Design the long side wall of a small indoor alarm clock box through which a water hose passes to an outside channel; the club builds one a year. With x from the wall's middle and z from the box's underside, the 5 mm floor has 51.0 mm notches and the lid, resting at z = 101 and 5 mm thick, has 51.4 mm notches, all centred at x = ±50.8 and just over 5 mm deep, and end walls butt at x = ±127. The 11 mm hose comes from inside at z = 27.5 on a bend of 29 mm centre-line radius and ends up parallel to the wall at x = 91, its axis 5.75 mm outside the outer face, within a glued-on channel whose closed end is at x = 60 and whose inside spans z = 21.9 to 33.1.

This wall joins floor to lid and lets a bending hose through, so a flat laser-cut panel is enough. I use 5 mm plywood, varnished, which fills the notches' depth.

The main panel is 254 mm long and runs from z = 5 to z = 101, so the lid rests on its top edge. Two 50.8 mm bands continue to z = 0 and z = 106 as tabs. They end flush with the floor's underside and the lid's top. The play is in the notches, so the tabs are cut to nominal size.

The hose crosses the wall at a slant, so a round hole would not do. Its outer edge follows a 34.5 mm radius and enters at x = 61.7. Its inner edge follows 23.5 mm and leaves at x = 87.6. A slot from x = 60 to 90 clears both and starts at the channel's closed end. It is 12 mm high for the 11 mm hose, with 3 mm corner radii.

The part in build123d (millimetres):

```python
"""Nozzle wall, lying flat: y is the height from the box's underside (the brief's z), and the outer face is at z = 5."""

from build123d import *

PLY = 5
INNER_L = 254
BOX_H = 106
FINGER = INNER_L / 5
HOSE_D = 11
HOUSING_X = 60
JET_Z = 27.5
HOSE_SLOT_L = 30


def long_wall():
    with BuildSketch() as wall:
        with Locations((0, BOX_H / 2)):
            Rectangle(INNER_L, BOX_H - 2 * PLY)
            with GridLocations(2 * FINGER, 0, 2, 1):
                Rectangle(FINGER, BOX_H)
    return wall.sketch


with BuildPart() as wall:
    extrude(long_wall(), amount=PLY)
    with BuildSketch():  # the hose passes into the housing
        with Locations((HOUSING_X + HOSE_SLOT_L / 2, JET_Z)):
            RectangleRounded(HOSE_SLOT_L, HOSE_D + 1, 3)
    extrude(amount=PLY, mode=Mode.SUBTRACT)

result = wall.part
```
